A robot station of up to 360 kg is lifted by a forklift whose level forks, 150 x 50 mm, pass right through its base from one side to the other. Design the pocket that guides one fork. It sits between two upright side plates whose inner faces are 740 mm apart, and each plate can be cut out to match. There are two pockets per station, with centres 127 mm and 99 mm above the floor, and one part must serve both. Each carries about 1.8 kN. The space runs from the floor to a deck underside at 195 mm, and 240 mm is free along the base. 400 are needed a year.

The two pockets differ by 28 mm in height, while the forks are level with each other. The opening must therefore be at least 50 + 28 = 78 mm high.

I take rectangular hollow section 200 x 100 x 3 in S235. Its bore is 194 x 94 mm, which leaves 94 - 28 = 66 mm of common height, 16 mm more than the fork. Level forks meet the lower pocket's roof first, so that end rises first, and the second fork carries only once the station leans by 28 mm over the 895 mm between the pockets' centres. It keeps this lean of 1.8 degrees until it is set down, which is too little for steel to slide on steel. A section 80 mm high with the same wall would leave only 46 mm. The width gives the driver 22 mm each side of a 150 mm fork.

In the higher position the top lies at 177 mm, 18 mm under the deck. The piece is sawn square to 740 mm and welded to both plates. If their cut-outs match the bore, the fork lifts on the plates' edges as well as on the tube, and the 3 mm wall is not left to carry the station alone. It has no holes and no machining.

CAD program (build123d, mm):

```python
"""Fork tube."""

import math
from build123d import *

BASE_W = 746
SKIRT_T = 3
FORK_TUBE = (200, 100, 3)


def drill(*patterns):
    for holes in patterns:
        r, over = holes.d / 2, 0 if holes.blind else 0.5
        if holes.counter:
            side = [(holes.counter[0] / 2, 0.5), (holes.counter[0] / 2, -holes.counter[1]), (r, -holes.counter[1])]
        elif holes.sink:
            side = [(holes.sink / 2 + 0.5, 0.5), (r, r - holes.sink / 2)]
        else:
            side = [(r, 0.5)]
        side.append((r, -holes.depth - over))
        if holes.tapped and holes.blind:
            core = r - holes.pitch / 2
            side += [(core, -holes.depth), (core, -holes.drill_depth)]
        tip = 0.6 * r if holes.reamed and holes.blind else 0
        cutter = Solid.revolve(half_section([(0, 0.5), *side, (0, side[-1][1] - tip)]), 360, Axis.Z)
        add([cutter.moved(spot) for spot in holes.spots], mode=Mode.SUBTRACT)


def chamfered(points):
    """An outline in which each corner with a third number is chamfered by that much."""
    out = []
    for k, p in enumerate(points):
        if len(p) == 2:
            out.append(p)
            continue
        for q in (points[k - 1], points[(k + 1) % len(points)]):
            share = p[2] / math.dist(p[:2], q[:2])
            out.append((p[0] + (q[0] - p[0]) * share, p[1] + (q[1] - p[1]) * share))
    return out


def half_section(points):
    """The face to revolve about z, from (radius, height) corners."""
    return Face(Wire.make_polygon([(r, 0, z) for r, z in chamfered(points)]))


def box_tube(section, length, *patterns):
    """Hollow section, centred on its length, which lies along z."""
    w, h, wall = section
    with BuildPart() as tube:
        with BuildSketch():
            RectangleRounded(w, h, 1.5 * wall)
            RectangleRounded(w - 2 * wall, h - 2 * wall, 0.5 * wall, mode=Mode.SUBTRACT)
        extrude(amount=length / 2, both=True)
        drill(*patterns)
    return tube.part


result = box_tube(FORK_TUBE, BASE_W - 2 * SKIRT_T)
```
